If the adhesive under the outer end of a rotor magnet ever lets go, that end must not lift into the stator. Design a guard for each end of the rotor.

The datum is the core's end face. Eight tiles sit round each end, 72 mm over their crowns, starting 1 mm in from that face and 49 mm long. Outside them is a stator bored 74 mm; the rotor may run 0.1 mm off its centre. The shaft is 36.04 mm across. A balance ring 62 mm in diameter presses against the guard from outside and clamps it to the core.

At 1,500 rpm each tile pulls outwards with 29 N. The guard turns in the motor's magnetic gap and should disturb the field as little as it can. Two go into each motor, so 40,000 a year.

Only 1 mm separates magnets and stator, so the guard has to be thin sheet. I draw a shallow cup from 0.38 mm stainless 304, which is far less magnetic than plain steel.

The cup is 72.2 mm inside, so it slips over the tiles with room for adhesive. Outside it measures 72.96 mm. That leaves 0.52 mm to the stator, or 0.42 mm with the rotor off centre.

It is 10 mm deep and laps 8.6 mm of each tile's outer end. If the wall had to carry all eight tiles alone, its tension would be 8 × 29 / 2π = 37 N. Over a section of 0.38 × 9.6 mm that is 10 MPa, so depth is set by a sure overlap, not by strength.

The floor's 36.15 mm hole centres the cup on the shaft. The inside bend of 1 mm suits drawing and lies ahead of the tiles' ends.

The model, in OpenSCAD:

```openscad
// Magnet retainer.
//
// Z = 0 is the floor's outer face, where the balance ring presses. The core's end face lies at z = 0.38, and the wall runs over the tiles towards +Z.

$fn = 360;

CORE_BORE = 36;
ROTOR_D = 72;
RETAINER_T = 0.38;
RETAINER_H = 10;
RETAINER_BEND = 1;
RETAINER_HOLE = CORE_BORE + 0.15;  // its hole centres it on the shaft

RETAINER_BORE = ROTOR_D + 0.2;

r = RETAINER_BORE / 2;
t = RETAINER_T;

// Points of an arc about centre c, from angle a to angle b.
function arc(c, radius, a, b, steps = 24) =
    [for (i = [0 : steps])
        let (angle = a + (b - a) * i / steps)
        c + radius * [cos(angle), sin(angle)]];

module retainer() {
    bend_centre = [r - RETAINER_BEND, t + RETAINER_BEND];

    rotate_extrude()
        polygon(concat(
            [[RETAINER_HOLE / 2, 0]],
            arc(bend_centre, RETAINER_BEND + t, -90, 0),
            [[r + t, RETAINER_H], [r, RETAINER_H]],
            arc(bend_centre, RETAINER_BEND, 0, -90),
            [[RETAINER_HOLE / 2, t]]
        ));
}

retainer();
```
